To change a 10 x 38 mm fuse safely, a fitter swings it up 65 degrees out of two live clips with this part, then slides it out by hand. From the hinge axis, the closed fuse lies 19 mm below with its middle 9.8 mm toward the lifting end; its caps are 10.3 mm in diameter, and the clips, 10.3 mm between jaws, stand from 7.7 mm behind the axis to 1.3 mm ahead and from 24.4 to 30 mm ahead, dragging with about 4 x 10 N x 0.3 = 12 N. The housing, one of a row at 17.7 mm pitch, has walls 14.9 mm apart with 2.7 mm hinge holes, a rim 4.5 mm above the axis, a curved wall at 38.2 mm radius that keeps the fuse from sliding out until it is clear of both clips, and on each wall two 4 mm round posts at 10 mm radius, 53.4 and 93 degrees from straight down toward the lifting end, 1.6 and 3.3 mm high, for holding it shut and open; 18,000 are made yearly, for 40 °C air.

The fuse must leave both clips while it is still held, and only then be free to take. One moulding in glass-filled PA6 does this together with the housing's curved wall, which closes the cradle's open end, with hinge pins, cradle, handle and detent in one.

- **Cradle:** 7.6 mm wide, so it passes between jaws 10.3 mm apart. A hoop round the fuse joins its tongue to its roof, in the space between the clips. The last 5 mm of the outer cap stays bare all round, to be pinched.
- **Handle:** 17.1 mm wide. It rests on the housing's rim when shut and still clears the next holder.
- **Spoke:** 11.1 mm wide. It passes between the low posts and meets the high ones at 65 degrees.
- **Leaf:** its nib rides 1 mm over the low posts to latch shut, and over the high ones to stay open. At 16 mm long and about 2 mm thick it strains by 1.5 x 2 x 1 / 16² = 1.2%. It thickens toward its root and fills from there, as the gate is in the handle.

One slide forms both the fuse's bore and the finger notch.

The part in FreeCAD (millimetres):

```python
"""Carrier, shut. The hinge axis runs along x at y = -16.6, z = 56.5; y points to the lifting end, and z up."""

import math
import FreeCAD as App
import Part
from FreeCAD import Vector

DRAFT = 0.5
LEAN = math.tan(math.radians(DRAFT))
PITCH, WALL = 17.7, 1.4
HALF, DEPTH = PITCH / 2, PITCH / 2 - WALL
NOSE = 22.5
TOP = 61
HANDLE_TOP = 67
GROOVE_DEPTH = 0.4
FUSE_D, FUSE_L, CAP_L, FUSE_Y, FUSE_Z = 10.3, 38, 9.5, -6.8, 37.5  # 10 x 38 to IEC 60269
PIVOT, PIVOT_D, HUB_R, FACE_T, OPEN = (-16.6, 56.5), 2.5, 4.3, 1.5, 65
WEB_Y = 20
HOOP_D = 13.6
HOOP_Y = (-14.5, -10.5)
CRADLE_W, CRADLE_BACK, CRADLE_Z = 7.6, FUSE_Y - FUSE_L / 2 - 1.6, (FUSE_Z - 7, FUSE_Z + 6.5)
STOP_R = 10
STOP_ANGLE = 93
STOP_D = 4
BUMP_H = 1.6
SPOKE_T = 2.5
SPOKE_ANGLE = STOP_ANGLE - OPEN - math.degrees(math.asin((STOP_D + SPOKE_T) / 2 / STOP_R))
NIB_R, NIB_D, NIB_PAST, LEAF_R, LEAF_T, LEAF_L, LEAF_Y = 12.5, 3, 12.7, 12.9, (1.4, 2.7), 16, (-11.2, 3.5)
NIB_ANGLE = STOP_ANGLE + NIB_PAST - OPEN


def span(u0, u1, v0, v1):
    return [(u0, v0), (u1, v0), (u1, v1), (u0, v1)]


def outline(points):
    """Closed polygon in the XY plane."""
    return Part.makePolygon([Vector(u, v, 0) for u, v in points + points[:1]])


def drafted(profile, length, lean=-LEAN):
    """Solid that rises from a profile in the XY plane; it narrows if lean is negative."""
    end = profile.makeOffset2D(length * lean, join=2).Wires[0]
    return Part.makeLoft([profile, end.translated(Vector(0, 0, length))], True, True)


def swung(radius, angle):
    """A place about the carrier's pivot; 0 is straight below it."""
    a = math.radians(angle)
    return PIVOT[0] + radius * math.sin(a), PIVOT[1] - radius * math.cos(a)


def on_leaf(length, aside=0):
    """A place on the detent's leaf, from its nib."""
    y, z = swung(LEAF_R + aside, NIB_ANGLE)
    a = math.radians(NIB_ANGLE)
    return y + length * math.cos(a), z + length * math.sin(a)


def carrier_cores():
    """The fuse's bore, and the finger notch under the handle."""
    radius = FUSE_D / 2 + 0.15
    bore = Part.makeCone(radius, radius + 70 * LEAN, 70,
                         Vector(0, FUSE_Y - FUSE_L / 2 - 0.1, FUSE_Z), Vector(0, 1, 0))
    notch = drafted(outline(span(-4.5, 4.5, -2.1, 2.1)), 37, LEAN)
    notch.Placement = App.Placement(Vector(0, 5, TOP + 2), App.Rotation(Vector(1, 0, 0), -90))
    return bore, notch


face, back, front = PIVOT[1] + HUB_R, FUSE_Y - FUSE_L / 2, FUSE_Y + FUSE_L / 2
width, (low, high) = DEPTH - 0.25, CRADLE_Z
pivot = Vector(PIVOT[0], PIVOT[1], 0)

# One half lies flat, with the carrier's y and z along x and y, and its width upwards

# face with its rounded heel
inner = HUB_R - FACE_T
end = NOSE - WALL - 0.4
diagonal = Vector(-math.sqrt(0.5), math.sqrt(0.5), 0)
heel_out = Part.Arc(pivot + Vector(-HUB_R, 0, 0), pivot + diagonal * HUB_R, pivot + Vector(0, HUB_R, 0))
heel_in = Part.Arc(pivot + Vector(0, inner, 0), pivot + diagonal * inner, pivot + Vector(-inner, 0, 0))
straight = Part.makePolygon([
    pivot + Vector(0, HUB_R, 0),
    Vector(1, face, 0),
    Vector(1, TOP + 1, 0),
    Vector(end, TOP + 1, 0),
    Vector(end, face - FACE_T, 0),
    pivot + Vector(0, inner, 0),
])
heel_end = Part.LineSegment(pivot + Vector(-inner, 0, 0), pivot + Vector(-HUB_R, 0, 0))
front_face = drafted(
    Part.Wire([heel_out.toShape()] + straight.Edges + [heel_in.toShape(), heel_end.toShape()]), width)

# handle
handle = drafted(
    outline([(0.5, TOP), (NOSE - 0.5, TOP), (NOSE - 0.5, HANDLE_TOP - 0.5), (2.5, HANDLE_TOP)]), HALF - 0.3)
handle = handle.cut(Part.makeBox(NOSE - 6, 1, GROOVE_DEPTH, Vector(6, TOP + 3, HALF - 0.3 - GROOVE_DEPTH)))

# web
web = Part.Face(outline([
    (1 - WEB_Y, high - 1), (front - 6, high - 1), (WEB_Y, 54),
    (WEB_Y, face - 1), (-17.5, face - 1), (-WEB_Y, 57),
])).extrude(Vector(0, 0, 1))
web = web.cut(Part.makeBox(LEAF_Y[1] - LEAF_Y[0], face - FUSE_Z, 1, Vector(LEAF_Y[0], FUSE_Z, 0)))

# cradle, narrow enough to pass between the jaws; it leaves the outer cap free to pinch
cradle = drafted(outline([
    (CRADLE_BACK, low), (front - CAP_L, low), (front - CAP_L, FUSE_Z - 4.2),
    (back - 0.1, FUSE_Z - 4.2), (back - 0.1, FUSE_Z + 4.2), (CRADLE_BACK, FUSE_Z + 4.2),
]), CRADLE_W / 2)
cradle_top = drafted(outline(span(-WEB_Y, front - 5, FUSE_Z + 4.2, high)), CRADLE_W / 2)

# spoke that passes between the housing's bumps and meets its stops
spoke = drafted(outline(span(-SPOKE_T / 2, SPOKE_T / 2, -13, 3.2)), DEPTH - BUMP_H - 0.3)
spoke.Placement = App.Placement(pivot, App.Rotation(Vector(0, 0, 1), SPOKE_ANGLE))

# leaf with its nib, and the pivot's boss
tip, root = LEAF_T
leaf = drafted(outline([
    on_leaf(0, -tip / 2), on_leaf(0, tip / 2), on_leaf(LEAF_L + 5, root / 2), on_leaf(LEAF_L + 5, -root / 2),
]), width)
nib_y, nib_z = swung(NIB_R, NIB_ANGLE)
nib = Part.makeCone(NIB_D / 2, NIB_D / 2 - width * LEAN, width, Vector(nib_y, nib_z, 0))
boss_r = PIVOT_D / 2 + 0.5
boss = Part.makeCone(boss_r, boss_r - width * LEAN, width, pivot)
pin = Part.makeCylinder(PIVOT_D / 2, WALL, pivot + Vector(0, 0, width))

half = front_face.multiFuse(
    [handle, web, cradle, cradle_top, spoke, leaf, nib, boss, pin]).removeSplitter()
carrier = half.fuse(half.mirror(Vector(0, 0, 0), Vector(0, 0, 1)))
carrier.Placement = App.Placement(Vector(0, 0, 0), App.Rotation(Vector(1, 1, 1), 120))  # x to y, y to z, z to x

# hoop that carries the cradle's tongue
hoop = Part.makeCylinder(HOOP_D / 2, HOOP_Y[1] - HOOP_Y[0], Vector(0, HOOP_Y[0], FUSE_Z), Vector(0, 1, 0))

carrier = carrier.fuse(hoop).removeSplitter()
for core in carrier_cores():
    carrier = carrier.cut(core)

result = carrier.removeSplitter()
Part.show(result)
```
